One part must close a mains housing and carry its front. Datum: unit centre on the wall, x right, y up, z out.

The body offers M4 threads at (±68, ±68), landing at z 76.5, and a 2 mm tongue with its tip at z 73.9 on a rounded square 186 mm wide. The tongue presses a foam ring, 3.1 mm wide and 4 mm high, by 1.2 mm. A 1.5 mm key rib stands at (0, 90).

Inside hangs a 1.6 mm control board, back face at z 80, screws at (±46, ±46). Its lamps light a ring 142 mm wide, bonded on at z 95. A trim and a panel are bonded inside that ring; on the diagonals their locating edges lie 70.5 and 65.5 mm from the centre. All three have 0.5 mm gate stubs behind, at mid-side.

A bezel surrounds the ring and runs back to z 68; beside the ring the back of its front skin is at z 96.5. The panel's skin begins at z 96.7. A 3 mm bezel screw enters upwards at y −97, z 81. Outdoors, IP55, 20 J blows; 50,000 a year.

Every opening in the front would need its own seal, so I leave the deck closed and mould the whole part in clear flame-retardant polycarbonate. The lamps then shine straight through a 2.5 mm skin. Ribs 4 mm high, 30 mm apart both ways, stiffen the deck against blows.

The groove is 3.1 mm wide and ends at z 76.7, which leaves the foam 2.8 mm. The M4 screws pass inside the seal, in 13 mm wide corner bays. Each has a recess 0.8 mm deep for a 1 mm O-ring. A notch for the key rib lets the cover seat only upright.

Board posts grow from the ceiling with blind holes. The bezel screw's hole is blind too, backed by a pad inside.

On the deck, a low wall locates the lit ring and four pips centre trim and panel. Pockets 0.6 mm deep swallow the gate stubs, so the bonded pieces lie flat.

The part in build123d (millimetres):

```python
"""Cover."""

import math
from build123d import *

CUT = Mode.SUBTRACT
SKIN = 2.5
RIB = 1.5
PLAY = 0.3
DRAFT = 1
SMALL_PILOT = 2.5
PILOT_DEPTH = 8.9
RIM = (94, 108, 220)
HALO = (71, 79.5, 230)
FRONT_Z = 99
RIM_Z = 72
SEAT_Z = 79
CONTROL_Z = 80
SHOULDER_Z = 87
DECK_Z = 95
CONTROL_T = 1.6
HALO_W, TRIM_W, TRIM_FOOT, SEAM = 4.5, 1.2, 3, 0.2
LOCK_Z, LOCK_SEAT, LOCK_PAD = 81, -98.7, -97  # screw under the bezel
DECK_INSET, DECK_RIB_PITCH, DECK_RIB_L, PANEL_RIBS, SPRUE_D = 16, 30, 120, (14, 27, 40), 4
GATE_W = 8
GATE_ROOM = 0.6
GROOVE = (0.5, 3.6)
LIP = 1
GASKET_Z = 72.7
GASKET_H = 4
CORNER, CORNER_Z = 68, SEAT_Z - SKIN
KEY_Y = RIM[0] - 4  # a rib in the tub lets the cover seat only upright
RING_SEAT_D = 6.4
RING_SEAT_H = 0.8
SIDES = (-1, 1)
CORNERS = [(i * CORNER, j * CORNER) for i in SIDES for j in SIDES]
CONTROL_SCREWS = [(i * 46, j * 46) for i in SIDES for j in SIDES]


def squircle(size, z=0, inset=0, bulge=0):
    """A rounded square of eight tangent arcs."""
    half, diagonal, flank = (v - inset for v in size)
    a, b = flank - half, flank - diagonal
    centre = (a * a - b * b) / (math.sqrt(8) * b - 2 * a)
    radius = diagonal - centre * math.sqrt(2)
    points = []
    for k, reach in enumerate((half, half, half, half + bulge)):
        turn = 2 * math.atan2(reach - radius - centre, centre)
        x, y = centre + radius * math.cos(turn), centre + radius * math.sin(turn)
        points += [Vector(*p, z).rotate(Axis.Z, 90 * k) for p in ((x, -y), (reach, 0), (x, y))]
        points.append(Vector(diagonal, 0, z).rotate(Axis.Z, 90 * k + 45))
    return Face(Wire([Edge.make_three_point_arc(*(points * 2)[k:k + 3]) for k in range(0, 16, 2)]))


def lofted(faces):
    return Solid.make_loft([f.outer_wire() for f in faces], ruled=True)


def slab(size, root, tip, inset=0, draft=DRAFT):
    return lofted([squircle(size, root, inset), squircle(size, tip, inset + abs(tip - root) * math.tan(math.radians(draft)))])


def band(size, root, tip, outer, inner, draft=DRAFT):
    """A wall between two insets that thins from root to tip."""
    return slab(size, root, tip, outer, draft) - slab(size, root, tip, inner, -draft)


def post(d, root, tip):
    """A drafted boss or core pin, d across at its tip."""
    length = abs(tip - root)
    return Solid.make_cone(d / 2 + length / 100, d / 2, length, Plane((0, 0, root), z_dir=(0, 0, tip - root)))


def level(y, z=0):
    """The plane across the charger at height y; its normal points down."""
    return Plane((0, y, z), x_dir=(1, 0, 0), z_dir=(0, -1, 0))


def edges_at(body, z):
    return body.edges().filter_by(lambda e: all(abs((e @ t).Z - z) < 0.01 for t in (0, 0.5, 1)))


def blended_cut(body, tool, radius):
    """The body less the tool, rounded where the two meet."""
    rest = body - tool
    return rest.fillet(radius, new_edges(body, tool, combined=rest))


def dome(depth=0):
    """The cover's raised middle."""
    body = lofted([squircle(RIM, RIM_Z + PLAY, GROOVE[1] - 0.5 + depth), squircle(RIM, SHOULDER_Z - depth / 2, GROOVE[1] + depth),
                   squircle(RIM, DECK_Z - depth, DECK_INSET + depth / 3)])
    return body.fillet(2 * SKIN - depth, edges_at(body, SHOULDER_Z - depth / 2) + edges_at(body, DECK_Z - depth))


LOCK = level(LOCK_SEAT, LOCK_Z).location


def screw_bays(depth=0):
    """The four corner recesses of the cover."""
    with BuildPart() as bays:
        with BuildSketch(Plane.XY.offset(SEAT_Z - depth)):
            with PolarLocations(CORNER * math.sqrt(2) + 10, 4, 45):
                SlotCenterToCenter(20, 13 + 2 * depth)
        extrude(amount=20, taper=-DRAFT)
        if depth:
            fillet(edges_at(bays, SEAT_Z - depth), SKIN / 2 + depth)
    return bays.part


ceiling, crest = DECK_Z - SKIN, FRONT_Z - SKIN - PLAY
with BuildPart() as cover:
    add(dome())
    add(slab(RIM, RIM_Z + PLAY, SEAT_Z, -LIP))
    add(screw_bays(), mode=CUT)
    seat = cover.faces().filter_by(Axis.Z).sort_by(Axis.Z)[1]
    fillet(seat.inner_wires()[0].edges(), SKIN / 2)
    with BuildSketch(Plane((0, LOCK_PAD, LOCK_Z - 3))):
        Rectangle(6.5, 8, align=(Align.CENTER, Align.MIN))
    extrude(amount=6.2, taper=DRAFT)
    # a pad inside keeps the bezel screw's hole blind
    with BuildSketch(Plane((0, LOCK_PAD + PILOT_DEPTH, LOCK_Z - 2.5))):
        Rectangle(5, 3)
    pad = extrude(amount=ceiling - LOCK_Z, taper=-DRAFT, mode=Mode.PRIVATE)
    add(blended_cut(dome(SKIN), screw_bays(SKIN), SKIN / 2) - pad, mode=CUT)
    add(band(RIM, RIM_Z, GASKET_Z + GASKET_H, *GROOVE), mode=CUT)
    # pockets take the gates' vestiges, whichever way round the halo is laid
    with BuildSketch(Plane.XY.offset(DECK_Z)):
        with PolarLocations(HALO[0], 4):
            RectangleRounded(2 * PANEL_RIBS[0], GATE_W + 2, 1)
    pockets = extrude(amount=-GATE_ROOM, taper=DRAFT, mode=Mode.PRIVATE)
    add(pockets & slab(HALO, DECK_Z, ceiling, -0.2), mode=CUT)
    add(band(HALO, DECK_Z, crest, -RIB - 0.2, -0.2))  # locates the halo, backs the bezel
    add(post(SPRUE_D, DECK_Z, crest))
    # four pips centre the trim's foot and the panel's outer rib
    with BuildSketch(Plane.XY.offset(DECK_Z)):
        foot = HALO_W + SEAM + TRIM_W + TRIM_FOOT
        with PolarLocations(HALO[1] - (foot + PANEL_RIBS[0]) / 2, 4, 45):
            SlotOverall(PANEL_RIBS[0] - foot - PLAY, RIB)
    extrude(amount=1.2, taper=DRAFT)
    with BuildSketch(Plane((0, KEY_Y - 1, CORNER_Z))):
        Rectangle(2 * RIB, 4)
    extrude(amount=RIM_Z - CORNER_Z, taper=-DRAFT, mode=CUT)
    with BuildSketch(Plane.XY.offset(ceiling)):
        with GridLocations(DECK_RIB_PITCH, 0, 3, 1):
            Rectangle(RIB, DECK_RIB_L)
        with GridLocations(0, DECK_RIB_PITCH, 1, 3):
            Rectangle(DECK_RIB_L, RIB)
    extrude(amount=-4, taper=DRAFT)
    with Locations(*CONTROL_SCREWS):
        add(post(6.2, ceiling, CONTROL_Z + CONTROL_T))
        add(post(SMALL_PILOT, CONTROL_Z, ceiling), mode=CUT)
    with Locations(*CORNERS):
        add([post(4.3, SEAT_Z, CORNER_Z), post(RING_SEAT_D, SEAT_Z, SEAT_Z - RING_SEAT_H)], mode=CUT)
    with Locations(LOCK):
        add(post(SMALL_PILOT, 0, LOCK_SEAT - LOCK_PAD - PILOT_DEPTH), mode=CUT)

result = cover.part
```
